Two of these stand side by side on a 25 mm cross shaft and take the rod eye of an actuator between them, to raise the sweeping roller of an outdoor machine. From the shaft's axis, the actuator's 10 mm pin lies 91 ahead and 46 below at work, its upper pivot 135 ahead and 185 above, and the roller's axle 185 behind; the actuator pushes to lift with up to 750 N on the pair, and the shaft turns 16° one way and 11° the other. The roller must also be free to ride up over bumps without moving the actuator, which takes 16 mm of free pin travel toward the upper pivot; dust and water reach the joint, and 400 pieces are needed a year.

The roller's weight presses the lever up against the pin, and over a bump the lever has to sink away from it. A slot gives both. It is 10.4 wide for the 10 mm pin and runs from the working position toward the actuator's pivot, with 16 mm of travel. At a lever of 98 mm that lets the shaft turn 9°, and the roller rises about 30.

The lever is a flat piece of 7.94 mm S235, laser cut, tumbled and welded to the shaft through a 25.3 hole. Its outline is the band round three circles: radius 22 at the shaft and 13 at both ends of the slot, which leaves 7.8 of steel beside the pin.

Each lever takes half of 750 N. At 98 mm this is 37 N m, or about 17 MPa in a section 40 deep beside the shaft. The pin presses on the slot's end with 5 MPa.

CAD program (CadQuery, mm):

```python
"""Lift lever. Two make a clevis. The roller's weight holds them up against the pin, and they are free to sink from it.
Drawn in the machine's coordinates: -x is ahead, z is up, and the shaft's axis lies at x = -555, z = 237."""

import math
import cadquery as cq

THICK = 7.94
LIFT_TOP = (-690, 422)
ROLLER_FLOAT = 16
FLOAT_SLOT = 10.4
PIVOT = (-555, 237)
PIVOT_D = 25
LEVER_PIN = (-646, 191)


def rim(circle, angle):
    u, v, r = circle
    return u + r * math.cos(math.radians(angle)), v + r * math.sin(math.radians(angle))


def discs(*circles):
    """Draws the band that goes round circles (u, v, radius), listed counter-clockwise."""
    after = circles[1:] + circles[:1]
    ends = []
    for (u0, v0, r0), (u1, v1, r1) in zip(circles, after):
        ends.append(math.degrees(math.atan2(v1 - v0, u1 - u0) - math.acos((r0 - r1) / math.hypot(u1 - u0, v1 - v0))))
    band = cq.Workplane("XZ").moveTo(*rim(circles[0], ends[-1]))
    for c, d, start, end in zip(circles, after, ends[-1:] + ends, ends):
        band = band.threePointArc(rim(c, start + (end - start) % 360 / 2), rim(c, end)).lineTo(*rim(d, end))
    return band.close()


def float_slot(pin, travel):
    """The ends of the slot in which an actuator's lower pin runs; the pin bears on the first. travel: away from the actuator, or toward it if negative."""
    way = (cq.Vector(*pin) - cq.Vector(*LIFT_TOP)).normalized() * math.copysign(1, travel)
    play = (FLOAT_SLOT - 10) / 2
    return [(cq.Vector(*pin) + way * k).toTuple()[:2] for k in (play, abs(travel) - play)]


ends = float_slot(LEVER_PIN, -ROLLER_FLOAT)
(u0, v0), (u1, v1) = ends
lever = (
    discs((*PIVOT, 22), (*ends[1], 13), (*ends[0], 13))
    .pushPoints([PIVOT])
    .circle((PIVOT_D + 0.3) / 2)
    .pushPoints([((u0 + u1) / 2, (v0 + v1) / 2)])
    .slot2D(math.dist(*ends) + FLOAT_SLOT, FLOAT_SLOT, math.degrees(math.atan2(v1 - v0, u1 - u0)))
    .extrude(THICK)
)

result = lever
```
